Thumbs steer a toy quadcopter with this cap, which sits on the lever of a sprung joystick module and tilts 25 degrees about each of two crossed axes. Measured from the tilting centre, the lever is 4 mm across and ends 9.3 mm up, the module's fixed body stays within 10.9 mm down to 2.7 mm below the centre (further down, the upright corners of its two potentiometers stand 9.5 mm out and 4.6 mm to the side), its top, 3.5 mm up, is open 10.2 by 11.2 mm round the lever, and the controller's face, 12.7 mm up, has a funnel leading down to a 20.5 mm hole at 8.2 mm, through which no gap should show at full tilt on one axis. The spring needs about 1 N at the thumb, the cap must not come off or turn in play, and 200,000 a year are wanted.

A cap that tilts in a round hole keeps the same gap only if it is a sphere about the tilting centre. The radius is 12.5 mm: the hole's edge is about 13 mm from the centre, which leaves 0.5 mm, and the 1.25 mm wall still clears the module's 10.9 mm while the cap tilts on one axis.

At full tilt on one axis the hole's edge looks at a point 76 degrees down from the top of the dome. A skirt that ended at 79 degrees, in a straight band, would cover the hole along that line, but not for an eye square above the face: its raised rim would reach 9.9 mm from the hole's axis and the hole's edge is at 10.25 mm, so a slit of 0.3 mm would show. The sphere therefore runs on to 83 degrees, 1.5 mm above the centre. Its raised rim reaches 12.41 cos 25 - 1.5 sin 25 = 10.6 mm, which covers the hole for an eye square above the face, and for one that leans up to 12 degrees toward the cap's lowered side.

With both axes at full tilt the cap leans 35 degrees, and a narrow gap shows. There plain edges would also foul the module: the inside of the rim by 0.5 mm at a potentiometer's corner, which is 11.77 mm out against the wall's 11.25 mm, and the foot of the hub by about 0.1 mm at the edge of the opening. So the rim's inner edge has a bevel 0.7 mm wide and 1.5 mm high, and the hub's outer lower edge one 0.4 mm wide and 0.7 mm high. Each leaves a little over 0.1 mm.

It is moulded in ABS, parted at the hidden rim. A hub inside reaches 3.3 mm down the lever, with a bore of 4.2 mm and three crush ribs on 3.9 mm. The ribs take up the lever's tolerance and grip it without glue. The top has a recess 6.6 mm across with a small hexagon stub in it.

CAD program (FreeCAD, mm):

```python
"""Stick dome."""

import FreeCAD as App
import Part
from FreeCAD import Vector
import math

DRAFT = 1.0
DOME_R, DOME_WALL, DOME_SKIRT, DOME_RECESS, DOME_HEX = 12.5, 1.25, 1.5, 6.6, 3.2
DOME_RIM = math.sqrt(DOME_R**2 - DOME_SKIRT**2)
RIM_BEVEL, HUB_BEVEL = (0.7, 1.5), (0.4, 0.7)   # width and height; they clear the module with both axes at full tilt
LEVER_D = 4.0
LEVER_L = 9.3


def polar(r, angle):
    return r * math.cos(math.radians(angle)), r * math.sin(math.radians(angle))


def turned(*points):
    """A body of revolution about z through (radius, z); a pair of points in brackets is an arc through the first to the second."""
    edges = []
    last = Vector(points[0][0], 0, points[0][1])
    for p in (*points[1:], points[0]):
        if isinstance(p, list):
            middle, end = [Vector(r, 0, z) for r, z in p]
            edges.append(Part.Arc(last, middle, end).toShape())
        else:
            end = Vector(p[0], 0, p[1])
            edges.append(Part.LineSegment(last, end).toShape())
        last = end
    return Part.Face(Part.Wire(edges)).revolve(Vector(0, 0, 0), Vector(0, 0, 1), 360)


def sector(r0, r1, a0, a1, z0, z1):
    """Part of a ring."""
    profile = Part.makePolygon([Vector(r0, 0, z0), Vector(r1, 0, z0), Vector(r1, 0, z1), Vector(r0, 0, z1), Vector(r0, 0, z0)])
    ring = Part.Face(profile).revolve(Vector(0, 0, 0), Vector(0, 0, 1), a1 - a0)
    return ring.rotated(Vector(0, 0, 0), Vector(0, 0, 1), a0)


def hexagon(flat_r, z):
    """A hexagonal wire with a corner on +x; flat_r is the radius to a flat."""
    corner_r = flat_r / math.cos(math.radians(30))
    points = [Vector(*polar(corner_r, 60 * i), z) for i in range(6)]
    return Part.makePolygon(points + points[:1])


def make_stick_dome():
    """About the pivot of its stick."""
    inner, rim = DOME_R - DOME_WALL, DOME_RECESS / 2
    top, floor, hub = math.sqrt(DOME_R**2 - rim**2), LEVER_L + 1.2, rim + 1.1
    bevel_top = DOME_SKIRT + RIM_BEVEL[1]
    dome = turned((0, floor), (rim - 0.3, floor), (rim, top), [polar(DOME_R, 45), (DOME_RIM, DOME_SKIRT)],
                  (math.sqrt(inner**2 - DOME_SKIRT**2) + RIM_BEVEL[0], DOME_SKIRT), (math.sqrt(inner**2 - bevel_top**2), bevel_top),
                  [polar(inner, 45), (hub, math.sqrt(inner**2 - hub**2))], (hub - 0.3, LEVER_L), (LEVER_D / 2 + 1.2, LEVER_L),
                  (LEVER_D / 2 + 1.1, LEVER_L - 3.3 + HUB_BEVEL[1]), (LEVER_D / 2 + 1.1 - HUB_BEVEL[0], LEVER_L - 3.3),
                  (LEVER_D / 2 + 0.3, LEVER_L - 3.3), (LEVER_D / 2 + 0.1, LEVER_L - 2.9), (LEVER_D / 2 + 0.1, LEVER_L), (0, LEVER_L))
    # three crush ribs grip the lever
    ribs = [sector(LEVER_D / 2 - 0.05, LEVER_D / 2 + 0.5, a - 12, a + 12, LEVER_L - 2.7, LEVER_L + 0.1)
            for a in (0, 120, 240)]
    height = DOME_R - floor
    peg = Part.makeLoft([hexagon(DOME_HEX / 2, floor),
                         hexagon(DOME_HEX / 2 - height * math.tan(math.radians(DRAFT)), DOME_R)], True, True)
    return dome.multiFuse(ribs + [peg]).removeSplitter()


result = make_stick_dome()
Part.show(result)
```
